Design the upper cover round the nose of a driverless vehicle. People see it, lean on it and hit the stop button in it. Datum: vehicle centre on the floor, nose toward -y, mm.

- Covers below end at z = 207.5, the cap above begins at 323, side covers end at y = -379. All are flush at x = ±300 and y = -650, with 40 corner radii.
- Chassis walls behind, at x = ±298.5: M4 threads at y = -400, z = 228 and 303, and y = -574, z = 228. Welding scatters them by about 0.5.
- A safety scanner needs a free view from z = 279 to 323, round the nose and back to y = -500. Its display, 16 wide, is at x = 0, z = 253 to 275.
- Under this view lies a fixed floor of 1.5 mm steel, its top at z = 279 and its front edge at y = -647.5. From x = -54 to 54 it is cut out for the scanner.
- Front face: stop button, 22 mm type, at (222, 241); two 10 mm lamps at (102, 232) and (133, 232).
- 200 a year.

One strip of 1.5 mm steel wraps the nose from side to side. It is laser cut flat with all its openings, then the two corners are rolled to 40 mm. At this volume that needs no press tool, and there is no joint on the visible face.

The strip runs from z = 208 to 322.5. Ahead of y = -500 it is cut down to 279, which opens the scanner's view on the front and both flanks. A notch 60 mm wide goes down to 248 in the middle, 5 mm below the display, so that it can be read.

Below the notch 40 mm of sheet remains. That is the weakest spot: the screws hold only the flanks, and the slot's floor backs the band only beyond x = -54 and 54. A person who leans on the neck with 100 N puts some 1.95 N m into it. Over 40 x 1.5² / 6 = 15 mm³ that makes 130 MPa, and cover sheet bears at least 140. A notch down to 218 would leave only 10 mm, which bends in handling and comes to over 300 MPa under the same push.

The stop button sits well away from the notch. The rolled corner alone would let a push of 100 N move it in by some 8 mm, but the slot's floor stands 1 mm behind the band's upper edge and takes the push.

Six 5.5 mm holes for M4 screws take up the walls' scatter. A 52 x 6 slot opens the front face to air.

CAD program (FreeCAD, mm):

```python
"""Front band. Cut down round the nose for the scanner's slot, with a notch before its display."""

import math

import FreeCAD as App
import Part
from FreeCAD import Vector

HALF_W, CORNER_R = 300, 40
HALF_L = 650
SKIN = 1.5
BAND_Z = 208
SLOT_Z = 279
CAP_Z = 323
SLOT_END = 500  # the scanner slot runs back to y = -500
NOTCH_W, NOTCH_Z = 60, 248  # shows the scanner's display, and leaves 40 of sheet to lean on
SEAM = 1  # each side of a joint between covers
COVER_TOP = CAP_Z - SEAM / 2
STOP_AT = (222, 241)
COVER_HOLE = 5.5  # for M4, with room for the weldment's scatter
BUTTON_HOLE = 22.3
LAMP_HOLE = 10.3
RED_LAMPS = [(102, 232), (133, 232)]
AIR_SLOT_AT = (-125, 232)
AIR_SLOT = (52, 6, 2.5)
BAND_SCREWS = [(-400, 228), (-400, 303), (-574, 228)]
BAY = 380
NOSE = App.Placement(Vector(0, -HALF_L, 0), App.Rotation(Vector(1, 0, 0), 90))  # the nose's outer face, seen from the front
FLANK = App.Placement(Vector(HALF_W, 0, 0), App.Rotation(Vector(1, 1, 1), 120))


def bore(part, face, spots, d, depth):
    """Plain holes into a face."""
    for x, y in spots:
        hole = Part.makeCylinder(d / 2, depth, Vector(x, y, -depth))
        part = part.cut(hole.transformed(face.toMatrix()))
    return part


def pocket(part, face, corners, depth):
    """An opening of any outline into a face."""
    tool = outline(corners).extrude(Vector(0, 0, -depth))
    return part.cut(tool.transformed(face.toMatrix()))


def window(part, face, spots, w, h, r, depth):
    """Rounded openings into a face."""
    for x, y in spots:
        corners = [
            (x - w / 2, y - h / 2, r),
            (x + w / 2, y - h / 2, r),
            (x + w / 2, y + h / 2, r),
            (x - w / 2, y + h / 2, r),
        ]
        part = pocket(part, face, corners, depth)
    return part


def outline(corners):
    """A polygon; a third number rounds that corner."""
    points = [Vector(c[0], c[1], 0) for c in corners]
    bends = []
    for k, corner in enumerate(corners):
        p = points[k]
        if len(corner) == 2:
            bends.append((p, None, p))
            continue
        r = corner[2]
        back = (points[k - 1] - p).normalize()
        ahead = (points[(k + 1) % len(points)] - p).normalize()
        half = back.getAngle(ahead) / 2
        start = p + back * (r / math.tan(half))
        end = p + ahead * (r / math.tan(half))
        middle = p + (back + ahead).normalize() * (r / math.sin(half) - r)
        bends.append((start, middle, end))
    edges = []
    for k, (start, middle, end) in enumerate(bends):
        edges.append(Part.LineSegment(bends[k - 1][2], start).toShape())
        if middle is not None:
            edges.append(Part.Arc(start, middle, end).toShape())
    return Part.Face(Part.Wire(edges))


def wrap(z0, z1, screws):
    """A cover round the nose, with two rolled corners."""
    end = -BAY - SEAM
    inner_w, inner_l = HALF_W - SKIN, HALF_L - SKIN
    section = outline([
        (HALF_W, end),
        (HALF_W, -HALF_L, CORNER_R),
        (-HALF_W, -HALF_L, CORNER_R),
        (-HALF_W, end),
        (-inner_w, end),
        (-inner_w, -inner_l, CORNER_R - SKIN),
        (inner_w, -inner_l, CORNER_R - SKIN),
        (inner_w, end),
    ])
    section.translate(Vector(0, 0, z0))
    part = section.extrude(Vector(0, 0, z1 - z0))
    return bore(part, FLANK, screws, COVER_HOLE, 2 * HALF_W)


part = wrap(BAND_Z, COVER_TOP, BAND_SCREWS)
part = pocket(part, FLANK, [(-HALF_L - 1, SLOT_Z), (-SLOT_END, SLOT_Z, 12), (-SLOT_END, CAP_Z), (-HALF_L - 1, CAP_Z)], 2 * HALF_W)
part = pocket(part, NOSE, [(-NOTCH_W / 2, SLOT_Z), (-NOTCH_W / 2, NOTCH_Z, 20), (NOTCH_W / 2, NOTCH_Z, 20), (NOTCH_W / 2, SLOT_Z)], SKIN)
part = bore(part, NOSE, [STOP_AT], BUTTON_HOLE, SKIN)
part = bore(part, NOSE, RED_LAMPS, LAMP_HOLE, SKIN)
part = window(part, NOSE, [AIR_SLOT_AT], *AIR_SLOT, SKIN)

result = part.removeSplitter()
Part.show(result)
```
